Think of a can with two strong springs inside and a rod pulled out through its front. I need the front. Datum is the can's front face: 300 mm across, with a 264 mm mouth and twelve M8 threads on a 282 mm circle.

The outer spring is 204 mm inside and 256 mm outside, and starts 6 mm behind the face. The inner one is 154 and 194 mm and starts 12 mm behind it. Together they push outward with 13 to 26 kN, thousands of times a week. The rod is 40 mm thick, hard and smooth. It slides in a bronze bush, 50 mm outside and 60 mm long, behind a 40 × 50 × 7 mm wiper. It needs fresh grease from outside, since the air is full of metal dust. 400 a year.

Everything here is round about one axis, so I turn it from C45. The spigot, spring steps and bush bore then share that axis, and the rod runs true in the can.

The flange is 22 mm thick. At 26 kN each of the twelve screws carries 2.2 kN, far below an M8's preload. A 263.9 mm spigot centres the lid in the mouth. Behind it the steps fall to 200 and 150 mm, which centres each spring with 4 mm of play in diameter.

A 72 mm neck runs on to 50 mm behind the face and holds about half of the bush. That gives the rod a long bearing without making the flange thicker.

Between wiper and bush I mill a ring 70 mm across and 4 mm wide. An M6 port leads to it from the front face, so new grease reaches the rod just where dust would enter.

The model, in CadQuery:

```python
"""Balancer lid."""

import cadquery as cq

CLEAR = {8: 9}  # ISO 273, medium
LEAD_IN = 0.5
CAN_D = 300
CAN_MOUTH = 264
CAN_FRONT = -228
LID_T = 22
SPRING_SEAT, SPRING_STEP = -222, 6
BUSH_D = 50
BUSH_L = 60
BUSH_AT = -10
GREASE_RING_D = 70
GREASE_RING_W = 4

OUTER_PILOT = 256 - 2 * 26 - 4  # spring diameter, less two wires and the play
INNER_PILOT = 194 - 2 * 20 - 4
LID_SEAT = SPRING_SEAT - CAN_FRONT
LID_CHAMFER = 1

# (diameter, end level) of each step above the flange
LID_STEPS = [
    (CAN_MOUTH - 0.1, LID_SEAT),
    (OUTER_PILOT, LID_SEAT + SPRING_STEP),
    (INNER_PILOT, LID_SEAT + 2 * SPRING_STEP),
    (BUSH_D + 22, BUSH_AT + BUSH_L),
]

# Profile of (radius, level): the flange, the steps, then down the bore
profile = [
    (CAN_D / 2 - LID_CHAMFER, -LID_T),
    (CAN_D / 2, -LID_T + LID_CHAMFER),
    (CAN_D / 2, -LID_CHAMFER),
    (CAN_D / 2 - LID_CHAMFER, 0),
]
start = 0
for d, end in LID_STEPS:
    profile += [(d / 2, start), (d / 2, end - LID_CHAMFER), (d / 2 - LID_CHAMFER, end)]
    start = end
profile += [
    (BUSH_D / 2 + LEAD_IN, BUSH_AT + BUSH_L),
    (BUSH_D / 2, BUSH_AT + BUSH_L - LEAD_IN),
    (BUSH_D / 2, BUSH_AT),
    (GREASE_RING_D / 2, BUSH_AT),
    (GREASE_RING_D / 2, BUSH_AT - GREASE_RING_W),
    (BUSH_D / 2, BUSH_AT - GREASE_RING_W),
    (BUSH_D / 2, -LID_T + LEAD_IN),
    (BUSH_D / 2 + LEAD_IN, -LID_T),
]

lid = cq.Workplane("XZ").polyline(profile).close().revolve(360, (0, 0), (0, 1))

screw_holes = (
    cq.Workplane("XY", origin=(0, 0, -LID_T))
    .polarArray(282 / 2, 15, 360, 12)
    .circle(CLEAR[8] / 2)
    .extrude(LID_T)
)
grease_hole = (
    cq.Workplane("XY", origin=(0, 0, -LID_T))
    .center(0, GREASE_RING_D / 2 - 3)
    .circle(6 / 2)
    .extrude(LID_T + BUSH_AT - GREASE_RING_W)
)

result = lid.cut(screw_holes).cut(grease_hole)
```
